This lever locks a pluggable module in its cage. Datum: y back from the module's front face, z up from its underside.
- Catch: a cage opening 3.0 x 2.8, pointed toward the rear. The locking face is at y 11.5 and reaches 0.65 below the underside. It must ride over the cage's edge on the way in, and draw in flush for release.
- Load: 90 N on the locking face, toward the rear. A pull must not release it.
- Pivot axis: y 6.3, z 0.1. The casting has seats 1.15 high for the pivot's ends, 8.1 apart at their outer ends, and a pocket 6.5 wide that ends at y 7.1. Behind that the pocket is 3.8 wide. In front, from y 2.9 to 4.3, it is only 2.0 wide.
- Release: a wire crank at mid-width presses down at y 2.4, from z -0.1 to -0.7.
- Return: a 1.4 coil spring pushes down at y 13.9, z 0.75.
- Rest: a sill at z 0.15, from y 14.3.
- Yearly need: 200,000.

The locking face and the release point lie on opposite sides of the pivot, so a see-saw does it: the crank pushes the front down and the post behind rises. It is die cast in zinc, parted on its middle plane without undercuts, then plated.

The post is 2.6 wide and 2.65 long, with a ramp behind. Its front face leans 6 degrees. The pull acts 0.43 below the pivot and 5.2 behind it, at mid height, so under 4.7 degrees it would tend to lift the post out.

The 90 N goes into a 1.6 hub, 6.3 long, which bears on the end of the pocket; the 1.0 stubs take only the small vertical forces. The arm, 3.6 x 1.15, sees about 125 MPa with the offset of the load.

Pressing the toe by 0.6 at a lever of 3.9 tips the rocker 8.9 degrees, which brings the post's tip 0.16 inside. The toe has a ramp, then a flat where the crank can rest.

The part in FreeCAD (millimetres):

```python
"""Latch rocker. See-saw: late in its swing the crank presses the toe down, and the post behind the stubs draws in. The tail rests on the sill."""

from math import radians, tan

import FreeCAD as App
import Part
from FreeCAD import Vector

LENGTH = 56.5
STOP_Y = LENGTH - 47.5  # the module stops here against the cage's mouth
LATCH_Y = STOP_Y + 2.5
PLAY = 0.15  # the whole clearance of a fit
BAIL_Y = 2.4
SIDE_PLAY = 0.1
SLOT_Z = -0.4
PIVOT_Y, STUB_D, STUB_SPAN, HUB_D, HUB_W = 6.3, 1, 7.8, 1.6, 6.3
PIVOT_Z = SLOT_Z + STUB_D / 2
POST_W, POST_TIP_W, POST_L, POST_H, POST_LAND = 2.6, 0.8, 2.65, 0.65, 0.8
POST_HOOK = 6  # the post's face leans so that a pull draws it further out
TOE_Y, TOE_Z, TOE_W, TOE_T, TOE_RAMP, HEEL_Y = 1.6, -0.1, 1.8, 0.65, 20, 3
ARM_W, ARM_T, TAIL_Y, TAIL_END, TAIL_Z = 3.6, 1.15, 13, 14.75, 0.75
COVER_T = 0.15
POST_END = LATCH_Y + POST_L

low, high = PIVOT_Z - HUB_D / 2 + SIDE_PLAY, PIVOT_Z + HUB_D / 2 - SIDE_PLAY


def prism(points, direction):
    return Part.Face(Part.makePolygon(points + points[:1])).extrude(direction)


def side_prism(profile, width):
    """Prism of a (y, z) profile, centred on x = 0."""
    return prism([Vector(-width / 2, y, z) for y, z in profile], Vector(width, 0, 0))


def pivot_cylinder(diameter, length):
    return Part.makeCylinder(diameter / 2, length, Vector(-length / 2, PIVOT_Y, PIVOT_Z), Vector(1, 0, 0))


# post: a ramp, pointed like the opening in the cage's tab
post_plan = prism(
    [
        Vector(-POST_W / 2, LATCH_Y, 0), Vector(POST_W / 2, LATCH_Y, 0),
        Vector(POST_TIP_W / 2, POST_END, 0), Vector(-POST_TIP_W / 2, POST_END, 0),
    ],
    Vector(0, 0, -POST_H),
)
post = side_prism(
    [(LATCH_Y + POST_H * tan(radians(POST_HOOK)), 0), (LATCH_Y, -POST_H), (LATCH_Y + POST_LAND, -POST_H), (POST_END, 0)],
    POST_W,
).common(post_plan)

# arm and tail
arm = side_prism(
    [
        (PIVOT_Y, low), (STOP_Y, 0), (POST_END, 0), (POST_END, COVER_T), (TAIL_END, COVER_T),
        (TAIL_END, TAIL_Z - PLAY), (TAIL_END - PLAY, TAIL_Z), (TAIL_Y, TAIL_Z),
        (LATCH_Y, ARM_T), (STOP_Y, ARM_T), (PIVOT_Y, high),
    ],
    ARM_W,
)

# toe: a ramp, then a flat on which the crank stays after release
toe = side_prism(
    [
        (TOE_Y, TOE_Z - (BAIL_Y - TOE_Y) * tan(radians(TOE_RAMP))), (TOE_Y, TOE_Z - TOE_T), (PIVOT_Y, low), (PIVOT_Y, high),
        (PIVOT_Y - HUB_D, high), (HEEL_Y, TOE_Z), (BAIL_Y, TOE_Z),
    ],
    TOE_W,
)

hub = pivot_cylinder(HUB_D, HUB_W)
stubs = pivot_cylinder(STUB_D, STUB_SPAN)

result = post.multiFuse([arm, toe, hub, stubs]).removeSplitter()
Part.show(result)
```
